One housing for a frameless motor, used in two places on a field robot: on a wheel, where it is also the stub axle, and in an arm's swing drive. 480 a year.

Heights from the front mounting face:
- Front, on the wheel: reducer with a 70 mm pilot bore and eight M8 threads on a 140 mm circle. In the swing drive: the reducer's ring, 155 mm across, with a 114 mm bore and eight 9 mm holes on the same circle; the M8 threads are in the arm beyond it. The screws come from behind.
- Stator 115 mm across, at 17 to 42. Windings stand out 6.5 mm at each end, and sensors 2.5 mm more at the rear. The sensors stay unwired, since an encoder behind the shield reads the shaft.
- Front bearing 17 × 30 × 7, from 2 to 9.
- Rear shield: seats at 55, with a spigot 115 mm across and 2 mm deep; four M3 screws on the 140 circle.
- Three 5.5 mm leads, side by side, leave at 48.
- Swing drive: the arm's bore of 160.02 mm must centre the motor within 0.1 mm of play.
- Wheel: 4.8 kN up at 92 mm in front of the face, and 0.7 kN sideways at a 285 mm radius.
- Mud and water.

As a stub axle the housing sees 4.8 × 147 + 0.7 × 285 = 0.9 kN m at its rear face. The ring between 115 and 160 mm has a section modulus of 295,000 mm³, so this is 3 MPa. Strength is no issue, and 6061 carries the stator's heat away at low weight.

The width comes from the bolts. Eight 9 mm holes on the 140 circle leave 8 mm of wall to the stator, and the screws clamp reducer, housing and shield in one stack. The same moment pulls about 3 kN on the worst screw.

What matters is running true. The outside, 159.96 mm to js6, is turned in one chucking with the stator's and the bearing's seats, so the arm's bore centres the shaft. A shelf at 17 mm stops the stator. Three 6 mm holes, 7 mm apart, take one lead each, potted against water. The faces at 0 and 55 mm are plain and alone would let water creep in, so on the wheel each gets a thin bead of flange sealant inside the ring of M8 screws before it is joined. The narrower face, at 55 mm, has 7 mm of land for it there. The screws are drawn tight before the sealant sets, so that the faces still meet metal to metal. The body is anodised.

The part in CadQuery (millimetres):

```python
"""Large motor housing. On the wheel it is also the stub axle."""

import math
import cadquery as cq

BIG = dict(stator=115, gap=87, bore=72, stack=(17, 42), wound=6.5, bearing=(17, 30, 7), length=55, shield=10, brake=(87, 36.3, 72, 14, 5), screw=(4, 45))
BIG_D = 160
BIG_PCD = 140
BIG_PILOT = 70
BIG_LEAD_Z = 48
BIG_LEAD_D = 6
PHASE_PITCH = 7
SPIGOT = 2
PITCH = {3: 0.5, 4: 0.7, 5: 0.8, 6: 1, 8: 1.25, 10: 1.5, 12: 1.75}
CLEAR = {3: 3.4, 4: 4.5, 5: 5.5, 6: 6.6, 8: 9, 10: 11, 12: 13.5}
PILOT_PLAY = 0.02


def ring_of(pcd, count, start=0.0):
    turns = [math.radians(start + 360 * k / count) for k in range(count)]
    return [(pcd / 2 * math.cos(t), pcd / 2 * math.sin(t)) for t in turns]


def revolved(profile):
    """Turns a profile of (radius, z) about z."""
    return cq.Workplane("XZ").polyline(profile).close().revolve(360, (0, 0), (0, 1))


def blind_thread(size, depth):
    """A tapped hole down from the origin, with the drill's run-on and point."""
    core, run_on = round(size - PITCH[size] + 0.01, 1) / 2, 3 * PITCH[size]
    end = depth + run_on
    tip = end + core * math.tan(math.radians(20))
    return revolved([(0, 0), (size / 2, 0), (size / 2, -depth), (core, -depth), (core, -end), (0, -tip)]).val()


SHIELD_SCREWS = ring_of(BIG_PCD, 4, 45)


def motor_room(m):
    """From the back: the stator's seat, the end windings' room, the front bearing's seat and the shaft's way out."""
    stator, seat, width, length = m["stator"] / 2 + 0.02, m["bearing"][1] - 0.01, m["bearing"][2], m["length"]
    low, wall = m["stack"][0], SPIGOT + width
    return [(stator + 0.5, length), (stator, length - 0.5), (stator, low), (stator - 1.6, low), (stator - 1.6, wall), (seat / 2 + 0.4, wall), (seat / 2, wall - 0.4),
            (seat / 2, SPIGOT), (seat / 2 - 2, SPIGOT), (seat / 2 - 2, -SPIGOT)]


def big_housing_profile():
    pilot, r, length = BIG_PILOT / 2 - PILOT_PLAY, BIG_D / 2 - PILOT_PLAY, BIG["length"]
    return [(pilot - 0.5, -SPIGOT), (pilot, 0.5 - SPIGOT), (pilot, 0), (r - 0.5, 0), (r, 0.5), (r, length - 0.5), (r - 0.5, length), *motor_room(BIG)]


thread = blind_thread(3, 9)
screw_holes = cq.Workplane("XY").pushPoints(ring_of(BIG_PCD, 8, 22.5)).circle(CLEAR[8] / 2).extrude(BIG["length"])
lead_holes = (
    cq.Workplane("YZ", origin=(BIG_D / 2, 0, BIG_LEAD_Z))
    .pushPoints([(k * PHASE_PITCH, 0) for k in (-1, 0, 1)])
    .circle(BIG_LEAD_D / 2)
    .extrude(-((BIG_D - BIG["stator"]) / 2 + 2))
)

housing = revolved(big_housing_profile())  # on the wheel, both end faces get flange sealant inside the M8 screws
housing = housing.cut(screw_holes)
for x, y in SHIELD_SCREWS:
    housing = housing.cut(cq.Workplane(obj=thread.translate(cq.Vector(x, y, BIG["length"]))))
housing = housing.cut(lead_holes)  # a lead of 6 mm2 is potted in each

result = housing
```
